At the tail of a robot's lid, a slot in the outer skin lets fingers lift it by hand. Behind the slot this part must close off the lid's inside from fingers and rain. Datum: the lid's tail end (forward) and the top of its inner shell (up).

- Slot: 64 mm wide, open from the tail to 10 mm forward.
- Skin's underside: leans in at 12°, turns over a 17.4 mm radius, then a 147.4 mm one, to a flat 24.5 mm up.
- Inner shell: flat from 9.5 mm forward; behind that its edge rounds down and leaves a 1.2 mm gap to the skin, open below.
- Metal spine: 3 mm thick, lying on the inner shell; it ends 16.5 mm forward, where it is 64 mm wide, and widens to 69 mm at 21 mm forward.
- Two nuts stand on the spine, from 21.9 mm forward.
- Lifting by hand takes about 5 N; the skin takes it.
- 50 a year; no screw may show.

The upper edge has to meet a skin that curves from the tail forward (across the slot it is straight), and only 50 are needed, so I print the cup in PA12 and bond it under the skin.

It reaches 21 mm forward, just short of the nuts. Inside, the room ends at 19.5 mm, 9.5 mm beyond the slot, but a ledge over the spine narrows the way there: 8.4 mm is free between the slot's edge and the ledge's corner. A fingertip 10 mm thick therefore hooks about 5 mm in under the skin. That is enough for a pull of 5 N.

The spine's end is in the way, so the back wall steps over it. Low down the wall stops at 16 mm, 0.5 mm short of the spine. Above that a ledge runs forward over the spine to the upper wall. Back wall and ledge are 1.5 mm thick, since they carry nothing. The side walls are 5 mm thick and give the adhesive its area.

The cup has no floor: the inner shell lies 0.3 mm below and serves as one. Left open, this gap would not keep rain out: water would creep under the walls, and run forward into the lid when it opens tail up. So a 2 mm bead of neutral-cure silicone goes under the low back wall, and under the side walls from 16 mm forward back to the skin, as the skin is put on. Behind 9.5 mm, where the shell's edge rounds down, the gap under the side walls grows to over 4 mm, so there the bead grows to 5 mm at the skin. Between the side walls the rounded edge stays free, and the cup drains through the gap along the skin. Before the skin comes off again, the bead is cut through the slot.

The part in FreeCAD (millimetres):

```python
"""Lid grip. X points forward and Z up. The origin is the middle of the lid, at the skin's lower edge:
the lid's tail end lies at X = -226.5 and the top of the inner shell at Z = 5.4."""

import math
import FreeCAD as App
import Part
from FreeCAD import Vector

BODY_X = 9
LID_L = 453
LID_Z, LID_TOP, LID_T, LID_CROWN, LID_EDGE, LID_DRAFT = 532.5, 565, 2.6, (150, 20), 20, 12
LINER_Z = 535.5
LINER_T = 2.4
SPINE_X = (-201, 208)
SPINE_T = 3
SPINE_Z = LINER_Z + LINER_T
GRIP_W = 64
GRIP_DEPTH = 21
GRIP_WALL = 1.5


def sin(degrees):
    return math.sin(math.radians(degrees))


def cos(degrees):
    return math.cos(math.radians(degrees))


def polar(radius, degrees):
    """A step in the XZ plane."""
    return Vector(radius * cos(degrees), 0, radius * sin(degrees))


def arc(centre, radius, start, end):
    """An arc in the XZ plane."""
    points = [centre + polar(radius, degrees) for degrees in (start, (start + end) / 2, end)]
    return Part.Arc(*points).toShape()


GRIP_FLOOR = SPINE_Z + 0.3 - LID_Z  # a bead of silicone, not drawn, seals the walls to the inner shell

tail, height = -LID_L / 2, LID_TOP - LID_Z
spine, step = SPINE_X[0] - BODY_X - 0.5 - tail, SPINE_T + 0.5


def room_at_tail(width):
    """The room inside the lid's straight tail end: a drafted wall and the arcs that turn it into a flat top."""
    crown_radius, crown_angle = LID_CROWN
    wall, bend, top = 180 - LID_DRAFT, 90 + crown_angle, 90  # directions square to the skin

    edge_z = height - crown_radius + (crown_radius - LID_EDGE) * sin(bend)
    wall_z = edge_z + LID_EDGE * sin(wall)
    wall_top = Vector(tail + wall_z * sin(LID_DRAFT) / cos(LID_DRAFT), 0, wall_z)
    edge_centre = wall_top - polar(LID_EDGE, wall)
    crown_centre = edge_centre - polar(crown_radius - LID_EDGE, bend)

    low = Vector(tail, 0, 0) - polar(LID_T, wall)
    high = crown_centre + polar(crown_radius - LID_T, top)
    profile = Part.Wire([
        Part.LineSegment(low, wall_top - polar(LID_T, wall)).toShape(),
        arc(edge_centre, LID_EDGE - LID_T, wall, bend),
        arc(crown_centre, crown_radius - LID_T, bend, top),
        Part.LineSegment(high, Vector(high.x, 0, low.z)).toShape(),
        Part.LineSegment(Vector(high.x, 0, low.z), low).toShape(),
    ])
    profile.translate(Vector(0, -width / 2, 0))
    return Part.Face(profile).extrude(Vector(0, width, 0))


def box_from_tail(length, width, height, x=0, z=0):
    """A box centred on Y, x ahead of the tail and z above the grip's floor."""
    return Part.makeBox(length, width, height, Vector(tail + x, -width / 2, GRIP_FLOOR + z))


grip = box_from_tail(GRIP_DEPTH, GRIP_W + 10, height)
grip = grip.cut(box_from_tail(spine - GRIP_WALL, GRIP_W, height))
grip = grip.cut(box_from_tail(GRIP_DEPTH - GRIP_WALL, GRIP_W, height, z=step + GRIP_WALL))
grip = grip.cut(box_from_tail(GRIP_DEPTH, 2 * GRIP_W, step, x=spine))  # steps over the spine's end
grip = grip.common(room_at_tail(GRIP_W + 20))

result = grip.removeSplitter()
Part.show(result)
```
